- Gear that drives its neighbour up to a set torque and then slips, so that a child who holds a toy's wheels breaks nothing.
- Datum: shaft axis; z 0 is the face of the driven pinion below, Ø7.4 (mm).
- That face carries six ramped dogs, 0.8 high, from radius 2.3 to 3.3. At radius 2.8 they are 2.3 long at the foot and 0.6 at the tip.
- Shaft: Ø2 steel; this gear runs loose on it and can lift.
- Driver: 12 teeth, module 0.5, 20°, profile shift +0.25, 11 away, teeth from z −1.1 to 4.2. Reduction 2.67 to 1.
- On the driver's axis a crown wheel, radius 6.85, rises to z 0.3.
- Spring: Ø5.5 outside, presses on the top at z 3.7 with about 2 N.
- Slip wanted near 8 mN m.
- Greased, indoors; 100,000 a year.

The reduction and the 11 mm centre distance fix 32 teeth. Their profile shift is −0.25, to balance the driver's. At slip the tooth force is only 8 mN m / 8 mm = 1 N, so moulded acetal is ample, and it slides well on steel.

Six dogs hang from the underside and match those on the pinion, half a pitch on. Their flanks rise 0.8 mm over 0.85 mm, about 43°, so they ride up under torque instead of locking. They taper toward the axis, which lets the flanks bear over their whole width. With 2 N and grease I expect slip near 8 mN m; a test must confirm it.

The teeth start at z 1.1, above the crown wheel that passes beneath, and are 2.6 mm wide. When the gear lifts 0.8 mm it stays in mesh. A 7.4 mm hub joins teeth and dogs. The bore is 2.2 mm, free to turn and lift, and the flat top seats the spring.

The part in build123d (millimetres):

```python
"""Clutch gear. The brief's z 0, the driven pinion's face, is at z 31 here."""

import math
from functools import cache
from build123d import *

PIN_DRAFT = 0.6  # degrees; the default of post, which hub and bore override with 0
MODULE, SHIFT, BACKLASH = 0.5, 0.25, 0.05
CLUTCH_T = 32
RUNNING = 2.2
DOGS, DOG_Z, DOG_H, DOG_D = 6, 31, 0.8, 7.4
DOG_R, DOG_W, DOG_FOOT, DOG_LAND = 2.8, 1, 2.3, 0.6  # a dog's mean radius, its width across that, and its length there at foot and tip
CLUTCH_FACE = 34.7
CUT = Mode.SUBTRACT


def spot(axis, u, v, w):
    return Vector({"x": (w, u, v), "y": (u, w, v), "z": (u, v, w)}[axis])


def winding(points):
    return 1 if sum(a[0] * b[1] - a[1] * b[0] for a, b in zip(points, points[1:] + points[:1])) > 0 else -1


def outline(points, inset=0.0, on_axis=False):
    """A closed wire through (u, v) or (u, v, corner radius), drawn in by inset; with on_axis, an edge at u = 0 stays."""
    at = [Vector(p[0], p[1]) for p in points]
    hand = winding(points)
    corners = []
    for k, b in enumerate(at):
        a, c = at[k - 1], at[(k + 1) % len(at)]
        into, out = (b - a).normalized(), (c - b).normalized()
        bend = math.atan2(into.cross(out).Z, into.dot(out))
        first, second = (0 if on_axis and b.X == q.X == 0 else inset * hand for q in (a, c))
        b = b + (out * first - into * second) / math.sin(bend)
        r = points[k][2] if len(points[k]) > 2 else 0
        r = r and max(r - inset * math.copysign(1, bend * hand), min(r, 0.8))
        reach = r * math.tan(abs(bend) / 2)
        corners.append((b - into * reach, r and b + (out - into).normalized() * r * (1 / math.cos(bend / 2) - 1), b + out * reach))
    edges = []
    for (a, middle, b), following in zip(corners, corners[1:] + corners[:1]):
        edges += [Edge.make_three_point_arc(a, middle, b)] if isinstance(middle, Vector) else []
        edges.append(Edge.make_line(b, following[0]))
    return Wire(edges)


def turned(axis, at, profile, inset=0.0, half=None):
    """A profile of (radius, place along the axis) revolved about the axis through at; with half, only on the side that it points to."""
    along = spot(axis, 0, 0, 1)
    plane = Plane(spot(axis, *at, 0), Vector(half).cross(along) if half else spot(axis, 0.28, -0.96, 0), along)
    return Solid.revolve(Plane.XZ * Face(outline(profile, inset, True)), 180 if half else 360, Axis.Z).moved(plane.location)


def post(axis, at, start, end, d, draft=PIN_DRAFT):
    """A round pin, d across at start, narrowing toward end; a negative draft widens it."""
    return turned(axis, at, [(0, start), (d / 2, start), (d / 2 - abs(end - start) * math.tan(math.radians(draft)), end), (0, end)])


def hole(axis, at, start, end, d):
    return post(axis, at, start, end, d, 0)


def gear(teeth, start, end, shift, turn=0.0):
    """Involute teeth, pressure angle 20; the first points along x."""
    pitch, pressure = MODULE * teeth / 2, math.radians(20)
    involute = lambda r: math.tan(a := math.acos(min(pitch * math.cos(pressure) / r, 1))) - a
    half = lambda r: (MODULE * (math.pi / 2 + 2 * shift * math.tan(pressure)) - BACKLASH) / (2 * pitch) + involute(pitch) - involute(r)
    root, tip = pitch - MODULE * (1.25 - shift), pitch + MODULE * (1 + shift)
    flank = [root, pitch + MODULE * shift / 2, tip]
    edges = []
    for k in range(teeth):
        at = lambda r, s, k=k: Vector(r, 0, start).rotate(Axis.Z, turn + 360 * k / teeth + s * math.degrees(half(r)))
        edges += [Edge.make_three_point_arc(*(at(r, -1) for r in flank)), Edge.make_line(at(tip, -1), at(tip, 1)),
                  Edge.make_three_point_arc(*(at(r, 1) for r in flank[::-1])), Edge.make_line(at(root, 1), at(root, -1, k + 1))]
    return Solid.extrude(Face(Wire(edges)), (0, 0, end - start))


def face_tooth(foot, tip, ends):
    """A tooth along x, between the heights of its foot and tip; ends: x, and its thickness there at foot and tip."""
    return Solid.make_loft([Wire.make_polygon([(x, -wide / 2, foot), (x, wide / 2, foot), (x, land / 2, tip), (x, -land / 2, tip)]) for x, wide, land in ends], ruled=True)


def dogs(turn, root, tip):
    """Ramped dogs, which ride over each other when the driven pinion is held. They taper toward the axis, so that their flanks bear on the whole width."""
    dog = face_tooth(root, tip, [(r, DOG_FOOT * r / DOG_R, DOG_LAND * r / DOG_R) for r in (DOG_R - DOG_W / 2, DOG_R + DOG_W / 2)])
    return [dog.rotate(Axis.Z, turn + 360 * k / DOGS) for k in range(DOGS)]


@cache
def make_clutch_gear():
    with BuildPart() as wheel:
        add(gear(CLUTCH_T, DOG_Z + DOG_H + 0.3, CLUTCH_FACE, -SHIFT))
        add(hole("z", (0, 0), DOG_Z + DOG_H, CLUTCH_FACE - 1, DOG_D))
        add(dogs(180 / DOGS, DOG_Z + DOG_H, DOG_Z))
        add(hole("z", (0, 0), 20, 45, RUNNING), mode=CUT)
    return wheel.solid()


result = make_clutch_gear()
```
